A gripper lifts steel rings by spreading two fingers in their bore, 44 to 48 mm wide, and this part is what touches the ring. Each finger offers a flat back 20 mm wide with 54 mm of free length, the first 4 mm taken up by a root radius, and two M4 threads 24 mm apart on its centre line, the outer one 12 mm from the tip. That back lies 10 mm from the gripper's axis, and the jaw moves it from 1.5 mm inward to 6 mm outward. Each jaw presses with 320 N; the ring weighs 5 kg and its bore must not be scratched. The rings may be oily. With two in each gripper, 3,000 a year are needed.

The pad must be softer than steel, yet not give under 320 N or swell in oil. Phenolic laminate does both, and it mills cleanly from sheet.

It is 48 mm long, which clears the finger's root, and 20 mm wide like the finger. The thickness of 11 mm comes from the travel: closed, the crest lies 19.5 mm from the axis and enters a 44 mm bore; a 48 mm bore is reached after about 3 mm of the 6 mm outward.

The two long edges are rounded to 8 mm, which leaves a flat of 4 mm. The pad then touches the bore on two lines about 6 mm apart, and the ring centres itself.

Screw heads sit in counterbores 4.5 mm deep, below the crest. On dry steel, at a friction of 0.35, two pads hold 224 N against 49 N of weight and 120 N at full speed; if oil brings that down to 0.1, 64 N are left, enough only for gentle moves. That is 56 N short of full speed, at which an oily ring can fly off: unless the rings are wiped dry, the arm's program must keep its acceleration with a ring below 2 m/s², which asks 59 N. An oily ring slips at 3 m/s², and in an emergency stop the brakes halt the arm harder than that, whatever the program says: where rings come oily, the cell needs a fence that stops a thrown ring of 5 kg, with nobody inside it while the arm runs. The pad alone can't cure this: full speed asks a friction of 120 / 640 = 0.19, which no pad that spares the bore surely keeps in oil, and a lip to catch the ring from below needs free room under it, which the brief doesn't promise. The lead engineer must therefore choose: rings wiped dry before the arm takes them, or the slow arm. The fence stays with either, since one oily ring that the wiping missed can fly off at full speed.

The model, in CadQuery:

```python
"""Finger pad. z = 0 lies on the finger's back, and z looks out at the ring; x runs along the finger, from the pad's middle."""

import cadquery as cq

CLEARANCE = {3: 3.4, 4: 4.5, 5: 5.5, 6: 6.6, 8: 9, 10: 11}
COUNTERBORE = {3: 6, 4: 7.5, 5: 9.5}

FINGER_WIDTH = 20
PAD_LENGTH, PAD_THICKNESS, PAD_ROUND, PAD_SCREWS = 48, 11, 8, [(-12, 0), (12, 0)]
HEAD_SUNK = 4.5  # depth of the counterbores

pad = (
    cq.Workplane("XY")
    .box(PAD_LENGTH, FINGER_WIDTH, PAD_THICKNESS, centered=(True, True, False))
    .edges("|X and >Z")
    .fillet(PAD_ROUND)
    .faces(">Z")
    .workplane(origin=(0, 0, PAD_THICKNESS))
    .pushPoints(PAD_SCREWS)
    .cboreHole(CLEARANCE[4], COUNTERBORE[4], HEAD_SUNK)
)

result = pad
```
